Please draw the roof of a machine enclosure. It drops into a square opening, 820 x 820 mm, between four rails 40 mm high, and its top should be flush with theirs. Each rail has a slot along its inner face, 20 mm below the top, with M6 slot nuts at the middle and 325 mm to either side.

From the roof's centre, x to the right and y to the front: a signal beacon stands on top at (363, 350), 62 mm across and 220 g, on four M4 threads at ±16 mm each way, with its cable through the middle. A lamp of 160 g hangs below on two M4 threads at (±200, 100). Nobody stands on it. Indoors; the outside is seen. Sixty a year.

The roof only has to close the top and carry 0.4 kg, so thin sheet will do: 1.2 mm DC01, laser-cut, folded down on all four sides and powder-coated.

At 819.4 mm square it leaves 0.3 mm on each side. The flanges are 38 mm high, so they stay 2 mm above the rails' lower edge. Three 6.6 mm holes in each flange lie 20 mm below the top, on the slots. All twelve screws go in from inside, and the sheet lies flush with the rails. Only the lamp's two M4 screws go in from above; their button heads show, and stand 2.2 mm proud of the top.

A flat sheet this wide sags under its own weight. The plate formula gives about 5 mm in the middle, and in truth it is less, because the sheet also pulls on its edges. I accept that, since nobody stands on it and the lamp weighs little.

Beacon and lamp have their own threads and need only 4.5 mm holes. A 14 mm hole under the beacon passes its cable.

The part in build123d (millimetres):

```python
"""Roof, drawn upside down: the top face lies at z = 0 and z points down into the machine; x is to the right and y to the front."""

import math
from build123d import *

def grid(us, vs):
    return [(u, v) for u in us for v in vs]


def pair(half, middle=0):
    return (middle - half, middle + half)


def row(count, pitch, middle=0):
    return [middle + (k - (count - 1) / 2) * pitch for k in range(count)]


CLEAR = {3: 3.4, 4: 4.5, 5: 5.5, 6: 6.6, 8: 9, 10: 11}
PROFILE = 40
HALF = PROFILE / 2
WIDTH = 900
SPAN = WIDTH - 2 * PROFILE
MID_Y = WIDTH / 2
SKIN_T = 1.2
PANEL_W = SPAN - 0.6
ROOF_FLANGE, ROOF_SCREWS = 38, grid(row(3, 325), [HALF])
LAMP_Y = 350
LAMP_HOLES = grid(pair(200), [0])
BEACON_AT = (363, 100)
BEACON_HOLES = grid(pair(16), pair(16))
ALONG = {"X": (0, 90, 0), "Y": (-90, 0, 0), "Z": (0, 0, 0)}
CUT = Mode.SUBTRACT


def point(axis, spot, along):
    """The point at `along` on an axis; spot gives its other two coordinates in the order x, y, z."""
    u, v = spot
    return {"X": (along, u, v), "Y": (u, along, v), "Z": (u, v, along)}[axis]


def shifted(spots, du=0, dv=0):
    return [(u + du, v + dv) for u, v in spots]


def block(xs, ys, zs, mode=Mode.ADD):
    with Locations((sum(xs) / 2, sum(ys) / 2, sum(zs) / 2)):
        Box(*(abs(b - a) for a, b in (xs, ys, zs)), mode=mode)


def boss(axis, spots, d, start, end, mode=Mode.ADD):
    with Locations(*[point(axis, spot, (start + end) / 2) for spot in spots]):
        Cylinder(d / 2, abs(end - start), rotation=ALONG[axis], mode=mode)


def holes(axis, spots, d, start, end):
    boss(axis, spots, d, start, end, CUT)


def flange(side, at, span, high, t):
    """A square bend of radius t and its leg, on a sheet that lies from z = 0 to t and ends 2 t short of the leg's outside, `at`. A negative height folds down."""
    out, up = (1 if side[0] == "+" else -1), math.copysign(1, high)
    axis, centre = ("Y" if side[1] == "X" else "X"), (at - 2 * t * out, t / 2 + 1.5 * t * up)
    with BuildPart(mode=Mode.PRIVATE) as bend:
        boss(axis, [centre], 4 * t, *span)
        holes(axis, [centre], 2 * t, *span)
        across = [(centre[0], at), span][::1 if axis == "Y" else -1]
        block(*across, (centre[1], centre[1] - 2 * t * up), Mode.INTERSECT)
        if abs(high) > 2 * t:
            across = [(at - t * out, at), span][::1 if axis == "Y" else -1]
            block(*across, (centre[1], centre[1] + high - 2 * t * up))
    add(bend.part)


def pan(wide, high, t, side_flange, end_flange):
    """A sheet with all four edges folded up."""
    xs, ys = pair(wide / 2 - 2 * t), pair(high / 2 - 2 * t)
    block(xs, ys, (0, t))
    for sign, way in (("-", -1), ("+", 1)):
        flange(sign + "X", way * wide / 2, ys, side_flange, t)
        flange(sign + "Y", way * high / 2, xs, end_flange, t)


beacon = (BEACON_AT[0], MID_Y - BEACON_AT[1])
with BuildPart() as roof:
    pan(PANEL_W, PANEL_W, SKIN_T, ROOF_FLANGE, ROOF_FLANGE)
    for axis in "XY":
        holes(axis, ROOF_SCREWS, CLEAR[6], *pair(SPAN / 2))
    holes("Z", shifted(BEACON_HOLES, *beacon) + shifted(LAMP_HOLES, 0, MID_Y - LAMP_Y), CLEAR[4], 0, SKIN_T)
    holes("Z", [beacon], 14, 0, SKIN_T)

result = roof.part
```
